A thin spring reed opens and shuts each valve port of our dry vacuum pump. We need the stop that limits its lift: four per pump, 40,000 a year.

Measure from the reed's screw, an M3 with a 5.7 mm head, which clamps reed and stop together. The port is 10 mm wide and 28 mm away. The reed is 0.15 mm thick, 14 mm wide, and free to bend from 5 mm onward. It should lift 1.6 mm at the port's centre.

Both parts lie in a round-ended pocket 14.2 mm wide. Its floor is 1.25 mm below the plate's face at 5 mm from the screw, and slopes down by 4° toward the port. Round the port's centre the pocket widens to a well 18 mm across, where the air passes reed and stop. A piston comes within 0.4 mm of that face, so nothing may stand out there, except within 8 mm of the screw, where the piston has a recess at least 0.7 mm deep.

Air can press the reed on the stop with about 8 N (0.1 MPa on the port), 23 times a second, for 6,000 hours.

The pocket's floor falls away at 4°, so a strip bent up by the same 4° lies level with the plate's face. The bend starts 5 mm from the screw, where the reed becomes free, and gives 23 x tan 4° = 1.6 mm of lift at the port. At rest the level part lies 0.1 mm below the face. Only the root then stands proud, by up to 0.6 mm, inside the piston's recess.

The stop is stamped and bent from 1 mm stainless steel 304, then tumbled so that no burr marks the reed. With 8 N at the port, bending beside the screw head is 8 x 25 mm over 2.33 mm³, or 86 MPa. A 0.5 mm strip would see four times that and stay bent.

The 1 mm strip still springs under those 8 N: by 8 x 25³ / (3 x 200,000 x 1.17) = 0.18 mm at the port, and 0.25 mm at the tip. The tip then stands 0.15 mm out of the face, where the brief allows nothing. It does not touch the piston, which stays 0.25 mm clear even at its closest. To meet the brief, the plate's pocket must be cut 0.2 mm deeper, to 1.45 mm at 5 mm from the screw. Under 8 N the tip then stays 0.1 + 0.2 - 0.25 = 0.05 mm below the face; the stop and its 1.6 mm of lift remain as they are.

It is 14 mm wide and 40 mm long with round ends, the reed's own outline, so it backs the reed over the whole port. The pocket's sides, 0.1 mm away, keep it from turning about its single 3.2 mm hole.

The part in build123d (millimetres):

```python
"""Reed stop. Clamps a reed's root and rises over it to limit its lift."""

from build123d import *

REED_L = 28
REED_W = 14
REED_ROOT = 5
REED_HOLE = 3.2
STOP_T, STOP_BEND, REED_LIFT = 1, 4, 4


def reed_outline(width):
    """Round at both ends; the screw is at the origin and the port at REED_L."""
    root = REED_W / 2 - REED_ROOT
    with BuildSketch() as outline:
        with Locations(((root + REED_L) / 2, 0)):
            SlotCenterToCenter(REED_L - root, width)
    return outline.sketch


def reed_blank(thickness):
    outline = reed_outline(REED_W)
    with BuildPart() as blank:
        extrude(outline, amount=thickness)
        Hole(REED_HOLE / 2)
    return blank.part


blank, knee, hinge = reed_blank(STOP_T), Plane.YZ.offset(REED_ROOT), Axis((REED_ROOT, 0, STOP_T + STOP_BEND), (0, -1, 0))
with BuildPart() as stop:
    add(blank)
    split(bisect_by=knee, keep=Keep.BOTTOM)
    revolve(stop.faces().sort_by(Axis.X)[-1], hinge, REED_LIFT)
    add(blank.split(knee).rotate(hinge, REED_LIFT))

result = stop.part
```
